- Hangs the cargo hook of a 150 kg lifting drone from its belly.
- Datum: the belly's centre; z down from its surface.
- Above the belly, eight ribs meet the centre like a star, at 22.5° and every 45° on. Each has an M5 thread at radius 31, reached from below.
- The hook's lug is 15.8 thick (y) and 44 wide (x), with two M8 bolts along y, at x ±12, z = 28. The lug reaches up to z = 19; the hook's case begins at z = 41.
- Battery cages stand at x = ±40.
- Load: 4.4 kN along the sling, up to 30° from the vertical in any direction, acting at z = 130.
- The hook must not swing on its bolts. Rain.
- 100 a year.

The slanting pull matters more than the weight. Its side part, 2.2 kN at 130 mm, puts 287 N m on the flange. Together with the direct pull, the worst of the eight M5 screws then takes about 2.8 kN, which it can hold.

I make flange and block in one piece from 7075-T6 bar: turned to a flange of 78 x 8 mm, which just passes between the cages, then milled to a 44 mm square block. A welded or bolted bracket would put a joint in the load path.

The throat is 16 wide, so the lug fits with 0.2 of play and rocks across it by half a degree at most. The two bolts keep the hook from swinging; their 8.5 mm holes in block and lug leave it up to 2.4° of tilt either way along x. The throat leaves cheeks of 14 mm and 16 mm of solid metal above. The block stops at z = 40, 1 mm short of the hook's case.

Since the screws stand at 22.5°, their heads lie outside the square block, and a key reaches all eight until the hook is hung. Its bolts and case then cover four of them, so all eight are tightened first.

CAD program (CadQuery, mm):

```python
"""Clevis. The belly's surface is z = 0 and z points up here, so the brief's depths are negative."""

import cadquery as cq

ARMS = 8
ARM_STEP = 360 / ARMS
CLEAR = {3: 3.4, 4: 4.5, 5: 5.5, 6: 6.6, 8: 8.5}  # clearance holes
HOOK_SCREW_R = 31
CLEVIS_FLANGE, CLEVIS, THROAT, CLEVIS_CORNER = (78, 8), (44, 44, 40), (16, 24), 4
HOOK_BOLTS, HOOK_BOLT_DROP = (-12, 12), 28

BAY = ARM_STEP / 2  # angle of the first rib

block = cq.Workplane("XY").rect(*CLEVIS[:2]).extrude(-CLEVIS[2]).edges("|Z").fillet(CLEVIS_CORNER)
throat = (
    cq.Workplane("XY", origin=(0, 0, -CLEVIS[2]))
    .rect(2 * CLEVIS[0], THROAT[0])
    .extrude(THROAT[1])
)
hook_holes = (
    cq.Workplane("XY")
    .polarArray(HOOK_SCREW_R, BAY, 360, ARMS)
    .circle(CLEAR[5] / 2)
    .extrude(-CLEVIS_FLANGE[1])
)
bolt_holes = (
    cq.Workplane("XZ")
    .pushPoints([(x, -HOOK_BOLT_DROP) for x in HOOK_BOLTS])
    .circle(CLEAR[8] / 2)
    .extrude(CLEVIS[1], both=True)
)

clevis = (
    cq.Workplane("XY")
    .circle(CLEVIS_FLANGE[0] / 2)
    .extrude(-CLEVIS_FLANGE[1])
    .union(block)
    .cut(throat)
    .cut(hook_holes)
    .cut(bolt_holes)
)

result = clevis
```
